In a vacuum gauge's high-voltage feedthrough, one metal piece closes the gap between a stainless steel neck and an alumina insulator. The neck ends in a lip with a 9 mm bore and a 9.8 mm outside, and its top face is the datum. The insulator stands on the same axis: it has a metallised band 5.9 mm across that starts at a shoulder 5.6 mm below the datum and runs up 2.5 mm, a 6.4 mm body below, and a 5.6 mm nose that continues above the datum. The insulator joint is brazed first and the neck is welded afterwards, so heat and shrinkage from the weld mustn't crack the ceramic. The seal sees high vacuum below, air above, up to 6 bar from the vacuum side, and 0 to 80 °C. 1,500 are needed a year.

Kovar expands much like alumina, so the brazed joint survives cooling. I turn the piece from bar with every seat in one chucking, and bore it while it is still solid, because the finished walls are only 0.4 mm.

The top is a rim 9.8 mm across and 0.4 mm thick that matches the neck's lip. A pilot of 8.96 mm centres it, but is just 0.3 mm deep, so the weld melts all of it and leaves no crevice.

Below hangs a thin sleeve, 8.4 mm outside, that reaches 4 mm down. It slows the heat and bends a little when the weld shrinks, which spares the braze. At its foot the collar steps in to a 6 mm bore, 2 mm long, with 0.05 mm a side round the insulator's band for metallising and filler. Its end rests on the ceramic's shoulder, so no jig sets the height.

The model, in OpenSCAD:

```openscad
// Collar.

$fn = 96;

EDGE = 0.3;
SLIP = 0.04;
THROAT_D = 9;
WELD_T = 0.4;
WELD_D = THROAT_D + 2 * WELD_T;
COLLAR_BORE = 6;
COLLAR_D = 8.4;  // a thin sleeve keeps the weld's heat and pull from the braze
COLLAR_H = 4;
COLLAR_LIP = 1.6;
COLLAR_PILOT = 0.3;  // the weld melts the whole pilot and leaves no crevice

sleeve = COLLAR_D / 2;
pilot = (THROAT_D - SLIP) / 2;
bore = COLLAR_BORE / 2;
foot = -COLLAR_H - COLLAR_LIP;
eps = 0.01;

module collar() {
    difference() {
        rotate_extrude()
            polygon([
                [0, foot], [bore + WELD_T, foot], [bore + WELD_T, -COLLAR_H], [sleeve, -COLLAR_H],
                [sleeve, -COLLAR_PILOT - EDGE], [pilot, -COLLAR_PILOT], [pilot, 0], [WELD_D / 2, 0],
                [WELD_D / 2, WELD_T], [0, WELD_T]
            ]);
        translate([0, 0, foot - eps])
            cylinder(r = bore, h = WELD_T - foot + 2 * eps);
        translate([0, 0, WELD_T - COLLAR_H])
            cylinder(r = sleeve - WELD_T, h = COLLAR_H + eps);
    }
}

collar();
```
